- Lid over a robotic mower's keypad and height knob: lifted with one finger at the front, stays open by itself, sheds rain.
- Datum: ground under the drive axle; x left, y tailward, z up, mm.
- Fills an opening 110.6 wide at most, rounded at the front, y −95.8 to 184.6, with a gap of at least 0.8. A ledge 6.5 below the top supports its front edge. At the rear the opening ends at the stop button's panel, whose front edge is only 1.1 thick, so that the hatch's rear edge can swing under it.
- The top continues the surround's arch: R500 across; z 215 at y −60, 217.6 at y 40, 211 at y 188.
- Hinge: two loose 4 × 20 pins at y 160, z 193.5, through lugs at x ±54 to ±57. The pins' inner ends need a floor at x ±38.4; keepers on the mower's top cover stop their outer ends at x ±58.8.
- Open stops on the surround: x ±49 to ±55, y 132 to 142, z 183 to 188.
- Knob below reaches z 207.
- 40,000 a year.

The hatch must stay open without a spring or catch. It opens 97°, which is 7° past upright, so its own weight holds it against the stops.

It is an ASA moulding with a 3 mm top and a 3.2 mm rim, which leaves several millimetres above the knob. The rim deepens toward the hinge.

Each pin runs through two cheeks. The outer one is open; the inner one has a blind hole whose floor stops the pin from sliding inward. The outer cheek also has a tail below and behind the pin. As the hatch opens, the tail swings forward and meets the stop.

At the front a notch of 20 mm radius takes the finger. A floor closes most of it underneath, so the notch is not a hole over the keypad.

Fine lengthwise grooves, 0.3 mm deep, decorate the top. Side cores form the hinge holes; everything else leaves the tool vertically.

CAD program (FreeCAD, mm):

```python
"""Hatch."""

import math

import FreeCAD as App
import Part
from FreeCAD import Vector

HATCH_PIVOT = (160, 193.5)
WALL = 3
HATCH_EDGE = ((0, -95), (19, -91), (40, -71), (51, -30), (54, 35), (54.5, 95), (53.2, 150), (53, 178), (51, 200), (44, 223), (23, 237), (0, 241))
CROWN, CROWN_R = ((-130, 210.5), (-60, 215), (40, 217.6), (125, 216), (188, 211.3), (275, 201.5)), 500
HATCH_END = 183
HATCH_LIP = 6.5
HATCH_RIM = 3.2
FINGER_R = 20
SCOOP_BACK, SCOOP_FLOOR, HATCH_TAB = 6, 2.2, (44, 60)    # the finger notch's floor: its set-back and thickness; x, y of two tabs under the hatch
HATCH_FLANK = ((40, 209), (130, 203.3), (190, 199))    # the lip deepens toward the hinge
HATCH_CHEEK = ((-30, 20), (-24, 8), (-6, -5), (3, -8), (14, -22), (18.5, -22), (20, 20))    # from the pivot
GROOVE_PITCH, GROOVE = 9, (0.7, 0.3)
HATCH_PIN = (4, 20, 38.4)
PIN_FIT = 0.1


def tan(degrees):
    return math.tan(math.radians(degrees))


def spline(p, start, end, knots):
    """A cubic curve through the points p at the given knots, with its first derivatives at both ends."""
    h = [b - a for a, b in zip(knots, knots[1:])]
    factors, values = [0.0], [start]
    for i in range(1, len(p) - 1):
        pivot = 2 * (h[i - 1] + h[i]) - h[i] * factors[-1]
        pull = (p[i] - p[i - 1]) * (3 * h[i] / h[i - 1]) + (p[i + 1] - p[i]) * (3 * h[i - 1] / h[i])
        values.append((pull - values[-1] * h[i]) * (1 / pivot))
        factors.append(h[i - 1] / pivot)
    slopes = [end]
    for factor, value in zip(factors[::-1], values[::-1]):
        slopes = [value - slopes[0] * factor] + slopes

    poles = [p[0], p[0] + slopes[0] * (h[0] / 3)]
    for i in range(1, len(p) - 1):
        a = p[i] + slopes[i] * (h[i] / 3)
        b = p[i + 1] - slopes[i + 1] * (h[i] / 3)
        poles.append(a - (b - a) * (h[i - 1] / h[i]))
    poles += [p[-1] - slopes[-1] * (h[-1] / 3), p[-1]]
    curve = Part.BSplineCurve()
    curve.buildFromPolesMultsKnots(poles, [4] + [1] * (len(p) - 2) + [4], knots, False, 3)
    return curve


def half_curve(outline):
    points = [Vector(x, y, 0) for x, y in outline]
    knots = [0.0]
    for a, b in zip(points, points[1:]):
        knots.append(knots[-1] + (b - a).Length)
    return spline(points, Vector(1, 0, 0), Vector(-1, 0, 0), knots)


def crown_line():
    curve = Part.BSplineCurve()
    curve.interpolate([Vector(0, y, z) for y, z in CROWN])
    return curve


EDGE_CURVE, CROWN_CURVE = half_curve(HATCH_EDGE), crown_line()
EDGE_LENGTH, CROWN_LENGTH = EDGE_CURVE.length(), CROWN_CURVE.length()


def spot(t, out, z):
    """The point at the fraction t of the hatch's half outline, moved outward."""
    p, way = EDGE_CURVE.getD1(EDGE_CURVE.parameterAtDistance(t * EDGE_LENGTH, EDGE_CURVE.FirstParameter))
    way.normalize()
    return Vector(p.x + out * way.y, p.y - out * way.x, z)


def level(out, z, count=32):
    """A closed, symmetric curve around the hatch, nose to tail and back."""
    left = [spot(k / count, out, z) for k in range(count + 1)]
    left[0].x = left[-1].x = 0.0
    right = [Vector(-p.x, p.y, p.z) for p in left[::-1]]
    knots = [float(k) for k in range(count + 1)]
    return Part.Wire([spline(h, Vector(h[1].x - h[0].x, 0, 0), Vector(h[-1].x - h[-2].x, 0, 0), knots).toShape() for h in (left, right)])


def across(points, x):
    """A side outline (y, z) drawn across the mower."""
    corners = [Vector(x[0], y, z) for y, z in points]
    return Part.Face(Part.makePolygon(corners + corners[:1])).extrude(Vector(x[1] - x[0], 0, 0))


def upright(x0, x1, y0, y1, z0, z1, draft):
    """A rectangle in plan drawn from z0 to z1, narrowing by its draft."""
    ends = []
    for z, s in ((z0, 0), (z1, abs(z1 - z0) * tan(draft))):
        corners = [Vector(x0 + s, y0 + s, z), Vector(x1 - s, y0 + s, z), Vector(x1 - s, y1 - s, z), Vector(x0 + s, y1 - s, z)]
        ends.append(Part.makePolygon(corners + corners[:1]))
    return Part.makeLoft(ends, True, True)


def block(x0, x1, y0, y1, z0, z1):
    return Part.makeBox(x1 - x0, y1 - y0, z1 - z0, Vector(x0, y0, z0))


def both(shape):
    return [shape, shape.mirror(Vector(0, 0, 0), Vector(1, 0, 0))]


def crown_z(x, y):
    t = (y - CROWN[0][0]) / (CROWN[-1][0] - CROWN[0][0])
    return CROWN_CURVE.value(CROWN_CURVE.parameterAtDistance(t * CROWN_LENGTH, CROWN_CURVE.FirstParameter)).z - x * x / (2 * CROWN_R)


def crown(deep=0.0, half=90):
    """All that lies that deep under the arched top of hatch and surround."""
    sections = []
    for k in range(10):
        y = CROWN[0][0] + (CROWN[-1][0] - CROWN[0][0]) * k / 9
        top = [Vector(x, y, crown_z(x, y) - deep) for x in (-half, 0, half)]
        base = [Vector(x, y, 150 - deep) for x in (half, -half)]
        sections.append(Part.Wire([Part.Arc(*top).toShape()] + Part.makePolygon([top[2], *base, top[0]]).Edges))
    return Part.makeLoft(sections, True, False, False, 8)


def hatch_plan(out, z0, z1, draft=0.0):
    return Part.makeLoft([level(out, z0), level(out - (z1 - z0) * tan(draft), z1)], True, True)


def grooves(y0, y1):
    """The fine lengthwise lines in the hatch's top, from y0(x) to y1."""
    strips = [block(x - GROOVE[0] / 2, x + GROOVE[0] / 2, y0(x), y1, 195, 225) for x in (GROOVE_PITCH * (k - 4.5) for k in range(10))]
    return Part.makeCompound(strips).cut(crown(GROOVE[1])).Solids


def hatch_cheek(x0, x1):
    y, z = HATCH_PIVOT
    return across([(y + u, z + w) for u, w in HATCH_CHEEK], (x0, x1))


def hatch_solid(inset=0.0):
    """The hatch's outside, filled, or a room inset into its wall."""
    low = 198 - inset
    r = FINGER_R + inset
    notch = Part.makeCone(r, r + 35 * tan(1), 35, Vector(0, HATCH_EDGE[0][1] + 1, low - 1))
    body = hatch_plan(-inset, low, 225, 1).common(crown(min(inset, WALL)))
    return body.cut(notch).cut(block(-70, 70, HATCH_END + 2 * inset, 280, 190, 230))


def under_lip():
    """All that lies under the hatch's lower edge."""
    return crown(HATCH_LIP).cut(across([*HATCH_FLANK, (HATCH_FLANK[-1][0], 230), (HATCH_FLANK[0][0], 230)], (-220, 220)))


def pin_hole(pivot, pin):
    return Part.makeCylinder((pin[0] + PIN_FIT) / 2, pin[1], Vector(pin[2], *pivot), Vector(1, 0, 0))


y, z = HATCH_PIVOT
hatch = hatch_solid().cut(hatch_solid(HATCH_RIM))
scoop = Part.makeCylinder(FINGER_R + HATCH_RIM / 2, 20, Vector(0, HATCH_EDGE[0][1] + 1, 200))
hatch = hatch.fuse(scoop.common(hatch_plan(-SCOOP_BACK, 199, 221)).common(crown(HATCH_LIP - SCOOP_FLOOR)))
hatch = hatch.cut(under_lip())
tab_x, tab_y = HATCH_TAB
tab_z = crown_z(tab_x, tab_y)
hatch = hatch.fuse(both(upright(tab_x - 0.9, tab_x + 0.9, tab_y, tab_y + 6, tab_z - WALL / 2, tab_z - HATCH_LIP + 0.5, 0.6)))
hatch = hatch.cut(grooves(lambda x: -66 + x * x / 130, HATCH_END + 1))
# Two cheeks for each hinge pin; the outer one's tail meets the surround's stop
outer = hatch_cheek(47, 53).common(upright(49.1, 52.3, y - 40, y + 30, z + 21, z - 23, 0.55))
inner = across(((y - 14, z + 22), (y - 4, z - 5), (y + 4, z - 5), (y + 14, z + 22)), (36, 42)).common(upright(37.1, 40.4, y - 20, y + 20, z + 22, z - 6, 0.55))
under_top = crown(WALL / 2)
hatch = hatch.fuse(both(outer.common(under_top)) + both(inner.common(under_top)))
hatch = hatch.cut(both(pin_hole(HATCH_PIVOT, HATCH_PIN)))

result = hatch.removeSplitter()
Part.show(result)
```
